Design the last intermediate gear of a small wheel gearbox. It shares a fixed 2 mm pin with another gear and has to pass over the motor's pinion, which lies across its path. Heights are along the pin, from the motor's axis.

1. The gear below ends at 0 and can sink 0.05 mm. A fixed stop lies at 7.9 mm.
2. The motor's pinion has a tip radius of 2.9 mm.
3. Input comes from 12 teeth, module 0.5, shifted +0.3, 12 mm away, between 2.2 and 5.5 mm. Reduce 3 to 1.
4. Output goes to 32 teeth, module 0.5, shifted -0.3, on that same parallel axis, between 5.65 and 7.9 mm. Reduce 2 to 1.
5. In driving it carries up to 40 mN m. With the wheel blocked it carries up to 132 mN m before friction: the motor (6 V, 9600 rpm and 0.15 A free, 1.2 A stalled) then gives 5.5 mN m, geared 24 to 1 up to this gear. Normal speed is up to 400 rpm.
6. 20,000 a year, greased, with no adjustment at assembly.

This gear feels the highest tooth load of any on the pin. In driving its small end pushes with 40 / 4 = 10 N. The shared face is 2.1 mm wide, so the root stress is about 32 MPa, which acetal carries.

With the wheel blocked and the motor free to draw its 1.2 A, the teeth are too weak: 132 / 4 = 33 N makes about 106 MPa, and still about 80 MPa if friction takes a quarter, while acetal yields at about 65 MPa. A stronger material here would only pass the 33 N on to the output gear's acetal teeth. So the designer of the motor's driver is asked for a current limit of 0.6 A for each motor, which holds the gear's load to (0.6 - 0.15) x 5.2 mN m/A x 24 = 56 mN m. That makes 56 / 4 = 14 N and about 45 MPa, and if friction takes a quarter, 42 mN m is left for the 40 of driving. The gear is drawn for that limit and mustn't run without it.

The ratios give a 36-tooth wheel and a 16-tooth pinion, moulded as one piece. The wheel is 1.5 mm thick and sits between 3.55 and 5.05 mm. That keeps it 0.6 mm under the output gear and 0.65 mm over the motor's pinion. With the float below it taken up, 0.5 mm remains over the motor's pinion.

A plain hub, 4.2 mm across and 3.45 mm long, holds that height by standing on the gear below, so there is no separate spacer to lose or leave out. The pinion ends at 7.75 mm, 0.15 mm short of the stop. The bore is 2.1 mm, free on the pin, with a 0.3 mm lead-in at the hub's end.

The model, in build123d:

```python
"""Third gear."""

import math
from build123d import *

CUT = Mode.SUBTRACT
LEAD = 0.3  # the lead-in chamfer at the bore's mouth
GEAR_BORE = 2.1
GEAR_HUB_D = 4.2
MODULE, PRESSURE_ANGLE, SHIFT, WHEEL_ADDENDUM, BACKLASH, ROOT_ROUND = 0.5, 20, 0.3, 1.1, 0.08, 0.15
STAGES = [(12, 36), (12, 36), (16, 32)]  # teeth of pinion and wheel in each spur stage; this gear has the second's wheel and the third's pinion
THIRD_Z = (0.1, 3.55, 5.05, 7.75)  # hub's end, wheel from and to, pinion's end


def polar(r, degrees):
    return r * math.cos(math.radians(degrees)), r * math.sin(math.radians(degrees))


def rod(d, z0, z1, at=(0, 0), end_d=None):
    """A cylinder along z, or a cone that ends at end_d."""
    plane, radii = Plane((*at, min(z0, z1)), x_dir=(1, 0, 0)), (d / 2, (end_d or d) / 2)[::1 if z1 > z0 else -1]
    return Solid.make_cone(*radii, abs(z1 - z0), plane) if end_d else Solid.make_cylinder(d / 2, abs(z1 - z0), plane)


def lead_in(d, z, way, at=(0, 0)):
    """The chamfer at the mouth of a bore that runs that way from z."""
    return rod(d + 2 * LEAD, z, z + way * LEAD, at, d)


def bore(d, mouth, end, at=(0, 0)):
    return [rod(d, mouth, end, at), lead_in(d, mouth, math.copysign(1, end - mouth), at)]


def involute(teeth, shift, turn=0):
    """A spur gear's outline, with a tooth on +x, then turned by that share of a pitch."""
    pitch = MODULE * teeth / 2
    base, tip, root = pitch * math.cos(math.radians(PRESSURE_ANGLE)), pitch + MODULE * ((1 if shift > 0 else WHEEL_ADDENDUM) + shift), pitch - MODULE * (1.25 - shift)
    unwound = lambda r: math.degrees(math.tan(math.acos(base / r)) - math.acos(base / r))
    thickness = MODULE * (math.pi / 2 + 2 * shift * math.tan(math.radians(PRESSURE_ANGLE))) - BACKLASH / 2
    half = lambda r: math.degrees(thickness / 2 / pitch) + unwound(pitch) - unwound(max(r, base))
    foot = root + ROOT_ROUND
    flank = (foot, (max(foot, base) + tip) / 2 - 0.1, tip)
    with BuildSketch() as outline:
        with BuildLine():
            for k in range(teeth):
                middle = 360 / teeth * (k + turn)
                ThreePointArc(*[polar(r, middle - half(r)) for r in flank])
                Line(polar(tip, middle - half(tip)), polar(tip, middle + half(tip)))
                falling = ThreePointArc(*[polar(r, middle + half(r)) for r in flank[::-1]])
                TangentArc(falling @ 1, polar(foot, middle + 360 / teeth - half(foot)), tangent=falling % 1)
        make_face()
    return outline.sketch


def toothed(teeth, shift, z0, z1, turn=0):
    return extrude(Plane.XY.offset(z0) * involute(teeth, shift, turn), amount=z1 - z0, dir=(0, 0, 1), mode=Mode.PRIVATE)


hub, start, end, top = THIRD_Z
with BuildPart() as part:
    add([rod(GEAR_HUB_D, hub, start), toothed(STAGES[1][1], -SHIFT, start, end, 0.5), toothed(STAGES[2][0], SHIFT, end, top, 0.5)])
    add(bore(GEAR_BORE, hub, top), mode=CUT)

result = part.part
```
